- Closes a drone's arm from below and stands the drone's front corner on the ground.
- Datum: rotor axis at the arm's underside; x outward, y forward, z up. Ground at z -31.5.
- Arm shell above: pod 19.4 across on the datum axis, with a nose out to x 12.6; beam 11.5 wide, narrowing to 9.4 near the hinge. Its lower edge is at z 2, and at z 5 near the hinge.
- Five bosses in the arm shell take thread-forming screws 1.4 x 4, heads 2.7 across: at x 10.15, y 0; x -10.6, y 6.3 and -6.3; x -33, y 0; and x -61, y 0. They end at z 2, the last at z 5.9.
- Hinge post at x -77.7, y -5.6, 4.2 across near its top and 4.4 at z 4; a spring washer, 6 x 8.4, presses up at z 4 around it.
- Drive to be kept from dropping: drum underside at z 2.2, 16.9 across, with a hub in its middle, 4.6 across, down to z 1.15; motor sleeve 8.5 across, axis at z 6.4, to x -23. The motor needs air.
- Folded, the pod passes over a body shoulder at z -1.3. The shoulder's edge then runs from x -6.4, y -0.2 through x -4.2, y -2.9 to its rear corner at x 0.6, y -4.9, and on to x 1.7, y -9.8; whatever hangs lower must stay outside this edge.
- A clip-on rotor guard will need a hold here.
- Landing load: 2.5 N upward at x 4, z -31.5.
- Yearly need: 200,000.

A separate leg would need its own joint at the place that hits the ground, so the leg is part of the cover, in one ABS injection moulding.

It tapers from about 8.7 x 10.6 mm at the pod to 4.2 x 6.7 mm at the foot, and is hollow from above with 1 mm walls. The taper serves as draft, and there is no thick lump to sink. The landing load runs nearly along it. Even 2.5 N sideways at the foot, 2.5 x 31.5 = 79 N mm, gives only about 1.4 MPa at the leg's root, where the section modulus is about 57 mm³.

The plate is 1 mm thick and steps up near the hinge. There a spigot enters the arm's eye, with a 4.55 mm bore that clears the post. Three small pads rise to z 2.2 under the drum, and a rib stands under the sleeve. Two pairs of slots let air to the motor.

Five recessed seats take the screws. Two lugs for the guard stand out only 1.1 mm, so they pass the shoulder by 0.2 mm.

The part in build123d (millimetres):

```python
"""Front right cover."""

import functools
from collections import namedtuple
from math import atan2, cos, degrees, hypot, radians, sin, tan
from build123d import *

WALL = 1.0
DRAFT = 1.0
BLEND = 0.45  # on the edges that a hand meets
LEAD_IN = 0.3
BURY = 0.5  # how far a boss or rib runs into the wall that carries it
Screw = namedtuple("Screw", "d pilot clear recess boss head_d head_h")
SMALL = Screw(1.4, 1.1, 1.6, 2.9, 3.0, 2.7, 1.15)
SEAM = 32.5
Arm = namedtuple("Arm", "pivot base heading fold knee blend neck crank top rise cant step ramp floor leg")
FRONT = Arm(pivot=(20, 32.8), base=31.5, heading=29, fold=121, knee=70, blend=8, neck=9.5, crank=36, top=12.0, rise=0.4, cant=5, step=(53.3, 57.6), ramp=(48.7, 53.3), floor=SEAM, leg=True)
ROOT_UNDER = 4
ARM_HALF, ARM_SEAM, EYE_R, EYE_T = 5.75, 2, 4.7, 1.8
POD_R = 9.7
POD_NOSE = [(0, 7), (3, 9.1), (12.6, 5.1, 6), (12.6, -5.1, 6), (3, -9.1), (0, -7)]
POD_COLLAR = [(-4, 6.8), (-9.2, 6.8, 0.5), (-9.2, -6.8, 0.5), (-4, -6.8)]
POD_SCREW, POD_EARS, BEAM_SCREW, ROOT_SCREW = (10.15, 0), [(-10.6, 6.3), (-10.6, -6.3)], (-33, 0), (-61, 0)
SCREW_SEAT, ROOT_SEAT = 1.05, 0.9
VENTS = [(-12.6, 2.4), (-18, 3.9), (-24.1, 3.9)]
GUARD_LUG = (-4.4, -1.6, 6)
LUG_H = 1.1
COVER_LIP, DRIVE_PADS, SLEEVE_REST = (-45, -38), [(0, 6.6), (0, -6.6), (-5.5, 0)], -20.9
LEG_TOP = [(-0.3, 1, 1.3), (3, 4.4, 1.3), (8.4, 4.2, 1.5), (8.4, -5.8, 1.5), (3, -6.2, 1.3), (-0.3, -3, 1.3)]
LEG_TIP = [(1.7, -0.5, 1.3), (3.4, 1.2, 1.3), (5.9, 1.1, 1.3), (5.9, -5.2, 1.3), (3.4, -5.5, 1.3), (1.7, -3.8, 1.3)]
POST_D = 4.2
POST_PLAY = 0.2
MOTOR_Z = 6.4
DRUM_BOTTOM = 2.2
SLEEVE_D = 8.5


def slope(angle):
    return tan(radians(angle))


def box(x0, x1, y0, y1, r=0):
    return [(x0, y0, r), (x1, y0, r), (x1, y1, r), (x0, y1, r)]


def polar(centre, r, angle):
    return (centre[0] + r * cos(radians(angle)), centre[1] + r * sin(radians(angle)))


def turned(corners, angle, to=(0, 0)):
    return [(*polar(to, hypot(c[0], c[1]), angle + degrees(atan2(c[1], c[0]))), *c[2:]) for c in corners]


def plan(corners, z=0, inset=0):
    """A level sketch through rounded corners, with every side moved in by inset."""
    points = [Vector(c[0], c[1], z) for c in corners]
    sense = 1 if sum(a.cross(b).Z for a, b in zip(points, points[1:] + points[:1])) > 0 else -1
    bends = []
    for k, p in enumerate(points):
        a, b = (p - points[k - 1]).normalized(), (points[(k + 1) % len(points)] - p).normalized()
        inward = Vector(0, 0, sense).cross(a + b) / (1 + a.dot(b))
        p, convex = p + inward * inset, 1 if a.cross(b).Z * sense > 0 else -1
        if len(corners[k]) < 3 or not corners[k][2]:
            bends.append((p,))
            continue
        r = max(corners[k][2] - convex * inset, 0.2)
        run = r * abs(a.cross(b).Z) / (1 + a.dot(b))
        bends.append((p - a * run, p + (inward - inward.normalized()) * r * convex, p + b * run))
    edges = []
    for bend, following in zip(bends, bends[1:] + bends[:1]):
        if len(bend) == 3:
            edges.append(Edge.make_three_point_arc(*bend))
        if (bend[-1] - following[0]).length > 1e-6:
            edges.append(Edge.make_line(bend[-1], following[0]))
    return Face(Wire(edges))


def pad(corners, z0, z1, draft=0, inset=0, mode=Mode.ADD):
    """Extrudes an outline from z0 to z1; its walls lean in by draft on the way."""
    if draft:
        loft([plan(corners, z0, inset), plan(corners, z1, inset + abs(z1 - z0) * slope(draft))], ruled=True, mode=mode)
    else:
        extrude(plan(corners, z0, inset), amount=z1 - z0, dir=(0, 0, 1), mode=mode)


def pocket(corners, z0, z1, draft=0, inset=0):
    pad(corners, z0, z1, draft, inset, Mode.SUBTRACT)


def boss(places, d, z0, z1, draft=0, mode=Mode.ADD):
    """Round bosses, d across at z0, that narrow by draft toward z1."""
    far = d / 2 - abs(z1 - z0) * slope(draft)
    with Locations(*[(x, y, (z0 + z1) / 2) for x, y in places]):
        if draft:
            Cone(*((d / 2, far) if z1 > z0 else (far, d / 2)), abs(z1 - z0), mode=mode)
        else:
            Cylinder(d / 2, abs(z1 - z0), mode=mode)


def bore(places, d, z0, z1, draft=0):
    boss(places, d, z0, z1, draft, Mode.SUBTRACT)


def lead_in(places, d, z, way, size=LEAD_IN):
    """Chamfers the mouth at z of bores that run up (way = 1) or down (-1) from it."""
    bore(places, d + 2 * size, z, z + way * (size + 0.05), 45)


def across(profile, plane, start, end, mode=Mode.ADD):
    """Extrudes a side profile along its plane's normal."""
    extrude(plane.offset(start) * plan(profile), amount=end - start, dir=plane.z_dir, mode=mode)


def spin(profile, axis=Axis.Z, mode=Mode.ADD):
    """Revolves a profile in (x, z)."""
    revolve(Plane.XZ * plan(profile), axis, mode=mode)


def brow(builder, way=1):
    """The edges where faces that look up (or down, with way = -1) meet upright walls."""
    lean = {face: way * face.normal_at().Z for face in builder.faces()}
    tops, walls = ({edge for face, z in lean.items() if low < z < high for edge in face.edges()} for low, high in ((0.5, 2), (-0.3, 0.3)))
    return builder.edges().filter_by(lambda edge: edge in tops and edge in walls)


def eye(arm):
    """The hinge axis in the arm's frame."""
    return polar((-arm.knee, 0), -arm.neck, arm.crank)


def neck_frame(arm, corners):
    """Points given from the hinge axis, x along the neck, in the arm's frame."""
    return turned(corners, arm.crank, eye(arm))


def beam(arm):
    """The arm in plan, from the pod along its crank to the eye."""
    bend = EYE_R * slope(arm.crank / 2)
    end = neck_frame(arm, [(-EYE_R, EYE_R, EYE_R), (-EYE_R, -EYE_R, EYE_R)])
    waist = 1 - arm.ramp[0]
    return [(-5, ARM_HALF), (waist, ARM_HALF), (-arm.knee - bend, EYE_R, 2), *end, (-arm.knee + bend, -EYE_R, arm.blend), (waist, -ARM_HALF), (-5, -ARM_HALF)]


def arm_line(arm, lift, level):
    """(x, z) along the arm's underside, lift further in, at the height level under the motor."""
    run = (arm.ramp[1] - arm.ramp[0]) / ROOT_UNDER
    start = lift * hypot(1, run) - arm.ramp[0]
    return [(20, level), (start - run * level, level), (start - run * (ROOT_UNDER + lift), ROOT_UNDER + lift), (-95, ROOT_UNDER + lift)]


def under(line):
    return [*line, (line[-1][0], -50), (line[0][0], -50)]


def arm_screws(arm):
    """Each cover screw: its place and the height of its head's seat."""
    return [(place, SCREW_SEAT) for place in (POD_SCREW, *POD_EARS, BEAM_SCREW)] + [(ROOT_SCREW, ROOT_UNDER + ROOT_SEAT)]


@functools.cache
def arm_cover(arm):
    hinge, root = eye(arm), ROOT_UNDER
    with BuildPart() as nose:
        pad(POD_NOSE, ARM_SEAM, 0, DRAFT, 0.05)
        fillet(brow(nose, -1), 0.7)
    with BuildPart() as cover:
        pad(beam(arm), 0, root + WALL, inset=0.05)
        across(under(arm_line(arm, WALL, ARM_SEAM)), Plane.XZ, -30, 30, Mode.INTERSECT)
        across(under(arm_line(arm, 0, 0)), Plane.XZ, -30, 30, Mode.SUBTRACT)
        fillet(brow(cover, -1).filter_by(lambda edge: edge.center().X < -6), BLEND)
        spin([(0, 0), (POD_R - 0.1, 0, 0.9), (POD_R - 0.05, ARM_SEAM), (0, ARM_SEAM)])
        add(nose.part)
        pad(POD_COLLAR, ARM_SEAM, 0, inset=0.05)
        bore([(0, 0)], 2 * (POD_R - WALL), WALL, ARM_SEAM)
        pocket(box(arm_line(arm, WALL, WALL)[1][0] + 0.3, -5, WALL - ARM_HALF, ARM_HALF - WALL), WALL, ARM_SEAM)
        boss(POD_EARS, 4.5, 0, ARM_SEAM)
        for y in (GUARD_LUG[2], -GUARD_LUG[2]):  # lugs for a rotor guard
            pad(box(*GUARD_LUG[:2], y - 1, y + 1, 0.4), 0, -LUG_H, 5)
        if arm.leg:
            loft([plan(LEG_TOP, 0), plan(LEG_TIP, -arm.base)], ruled=True)
            loft([plan(LEG_TOP, WALL, WALL), plan(LEG_TIP, 1.2 - arm.base, WALL)], ruled=True, mode=Mode.SUBTRACT)
        else:
            boss([(0, 0)], 6, 0, -0.8, 20)  # bumper under the pod
        # Screw seats, pads under the drive, lips, vents and the eye's spigot
        boss([BEAM_SCREW], SMALL.recess + 1.8, WALL, ARM_SEAM)
        boss([POD_SCREW], SMALL.recess + 1.4, BURY, ARM_SEAM)
        boss([ROOT_SCREW], SMALL.recess + 1.8, root + BURY, root + ROOT_SEAT + WALL)
        for place, seat in arm_screws(arm):
            bore([place], SMALL.recess, seat - 2, seat)
            bore([place], SMALL.clear, seat, seat + 2)
        boss(DRIVE_PADS, 1.8, WALL, DRUM_BOTTOM)
        pad(box(SLEEVE_REST - 0.5, SLEEVE_REST + 0.5, -2, 2), WALL, MOTOR_Z - SLEEVE_D / 2 - 0.05)
        for s in (1, -1):
            pad(box(*COVER_LIP, s * 3.7, s * 5), BURY, ARM_SEAM)
            pad(box(*COVER_LIP, s * 3.7, s * 4.65), ARM_SEAM, ARM_SEAM + 1)
            for x, length in VENTS[1:]:
                pocket(box(x - length / 2, x + length / 2, s * 1.7, s * 3, 0.5), 0, WALL)
        boss([hinge], 2 * (EYE_R - WALL) - 0.4, root + BURY, root + EYE_T)
        bore([hinge], POST_D + POST_PLAY + 0.15, root, root + EYE_T)
        lead_in([hinge], POST_D + POST_PLAY + 0.15, root, 1)
    return cover.part


result = arm_cover(FRONT)
```
